- Sliding bolt that holds a pool robot's lid and filter cassette down, against about 20 N if the robot is turned over: about 10 N is their weight with the dirt, and about 10 N the push of the squeezed foam seal under the cassette. Pressing a button frees it; pushing the lid down must latch it again.
- Distances in mm from the water outlet's axis, heights from the shelf it slides on.
- Keeper: a round lip of radius 57, underside at 7.6.
- Guides: 14.5 apart, with ribs above at 7.3.
- A fixed post, 7.1 wide and 7 high, stands on the shelf from 81 to 95.
- A spring 6.4 across, 16 long when fitted, pushes from the post toward the axis.
- The button's wedge: 3 wide, its upright back at 95.2, its outer face 35 degrees from upright. The tip is 1 thick, at 3, and goes down by 6.
- A slot in the shelf, 4 wide and from 95 to 98.8, lets the tip through and air out.
- Pool water and fine sand.
- Two in each robot, so 40,000 a year.

The button moves down and the bolt must move outward, away from the keeper. The wedge gives 6 × tan 35° = 4.2 mm of travel. With its nose at 53.8 mm the bolt reaches 3.2 mm under the lip, and clears it by 1 mm when pressed.

The post and spring stand in the bolt's path, so it is a frame: two bars 3.2 mm wide pass them on either side. A crossbar near the nose takes the spring, and one at the tail has a sloping groove for the wedge. A tunnel under that slope lets the wedge's tip go on down.

The frame is 14 mm wide and 7 mm high, which leaves 0.25 mm at each side and 0.3 mm above. The nose's lower corner is cut back 3.5 mm over 5 mm of height, so the lip pushes the bolt back as the lid goes down.

Glass-filled PBT keeps its size in water and is stiff in such thin bars. It is injection moulded without slides.

The model, in build123d:

```python
"""Lid catch. The water outlet's axis is z, the bolt lies on its -y side, and the shelf is at z = 216."""

import math
from build123d import *

DRAFT = 1
WALL = 3  # shell and chassis
INTAKE_X = 95
INTAKE_Y = (-92, -77.5)
RIM_TOP = 22
RIM_BOTTOM = 9
RIM_SCREW_Y = -53
RIM_CUP_D = 12.2
RIM_CUP_Z = 39.5
CATCH_Z, CATCH_HIGH, CATCH_HALF, CATCH_NOSE = 216, 7, 7, -53.8
CATCH_SPRING_Y = (-81, -65)
WEDGE_ANGLE, WEDGE_Y, WEDGE_TIP, WEDGE_THICK = 35, -95.2, 219, 3  # from upright; its back runs down the post that takes the catch's thrust


def tan(angle):
    return math.tan(math.radians(angle))


def peg(at, way, d, length, draft=DRAFT):
    """A round pin that starts with diameter d and narrows along its way."""
    plane = Plane(at, z_dir=way)
    return Solid.make_cone(d / 2, d / 2 - length * tan(draft), length, plane) if draft else Solid.make_cylinder(d / 2, length, plane)


def block(xs, ys, zs, r=0, draft=DRAFT):
    """A box with corner radius r that has its sizes at zs[0] and narrows toward zs[1]."""
    def rim(z, less):
        wire = Wire.make_rect(abs(xs[1] - xs[0]) - 2 * less, abs(ys[1] - ys[0]) - 2 * less)
        wire = wire.fillet_2d(r - less, wire.vertices()) if r else wire
        return wire.translate((sum(xs) / 2, sum(ys) / 2, z))
    return Solid.make_loft([rim(zs[0], 0), rim(zs[1], abs(zs[1] - zs[0]) * tan(draft))], ruled=True)


UP = (0, 0, 1)
DOWN = (0, 0, -1)


def intake(grow, zs, draft=DRAFT):
    return block((-INTAKE_X - grow, INTAKE_X + grow), (INTAKE_Y[0] - grow, INTAKE_Y[1] + grow), zs, 2 + grow, draft)


def make_intake_rim():
    """Another part of the robot, with a spring of its own; the catch doesn't use it."""
    with BuildPart() as rim:
        add(intake(4.5, (RIM_TOP, RIM_BOTTOM), 0.6))
        add(block((-8, 8), (INTAKE_Y[1], RIM_SCREW_Y + 8), (RIM_TOP, RIM_TOP - WALL), 3))
        add(peg((0, RIM_SCREW_Y, RIM_TOP), UP, RIM_CUP_D, RIM_CUP_Z - RIM_TOP, 0.6))  # holds the spring, and guides the rim in line with it
        add(peg((0, RIM_SCREW_Y, RIM_TOP), UP, 8.4, RIM_CUP_Z - RIM_TOP, -0.6), mode=Mode.SUBTRACT)
        add([intake(2.35, (RIM_TOP, RIM_BOTTOM), 0.6), peg((0, RIM_SCREW_Y, RIM_TOP), DOWN, 4.6, WALL)], mode=Mode.SUBTRACT)
    return rim.part


CATCH_TAIL = WEDGE_Y - 5.4


def wedge(top, play=0):
    """The button's wedge from its tip up to a height, or with play its groove in the catch."""
    def rim(z):
        rise = z - WEDGE_TIP
        half, back, front = WEDGE_THICK / 2 + play + rise * tan(0.6), WEDGE_Y + 2 * play + rise * tan(0.6), WEDGE_Y - 1 - play / 10 - rise * tan(WEDGE_ANGLE)
        return Wire.make_polygon([(x, y, z) for x, y in ((-half, front), (half, front), (half, back), (-half, back))])
    return Solid.make_loft([rim(WEDGE_TIP), rim(top)], ruled=True)


def catch_tunnel():
    """It passes the wedge's tip, and the air from the slot."""
    return [block((-1.9, 1.9), (CATCH_TAIL - 1, WEDGE_Y + 1), (CATCH_Z, CATCH_Z + 2), draft=2), block((-1.8, 1.8), (WEDGE_Y - 1.1, WEDGE_Y + 1), (CATCH_Z, WEDGE_TIP))]


rim = make_intake_rim()

low, top = CATCH_Z, CATCH_Z + CATCH_HIGH
with BuildPart() as catch:
    add([block((s * 3.8, s * CATCH_HALF), (CATCH_TAIL, CATCH_NOSE), (low, top), draft=0.6) for s in (1, -1)])
    add([block((-5, 5), ys, (low, top), draft=0.6) for ys in ((CATCH_SPRING_Y[1], CATCH_SPRING_Y[1] + 2.8), (CATCH_TAIL, WEDGE_Y + 0.2))])
    add([wedge(top, 0.25), *catch_tunnel()], mode=Mode.SUBTRACT)
    with BuildSketch(Plane.YZ):  # the nose's lead-in
        Polygon((CATCH_NOSE - 3.5, low), (CATCH_NOSE, low), (CATCH_NOSE, low + 5), align=None)
    extrude(amount=CATCH_HALF, both=True, mode=Mode.SUBTRACT)

result = catch.part
```
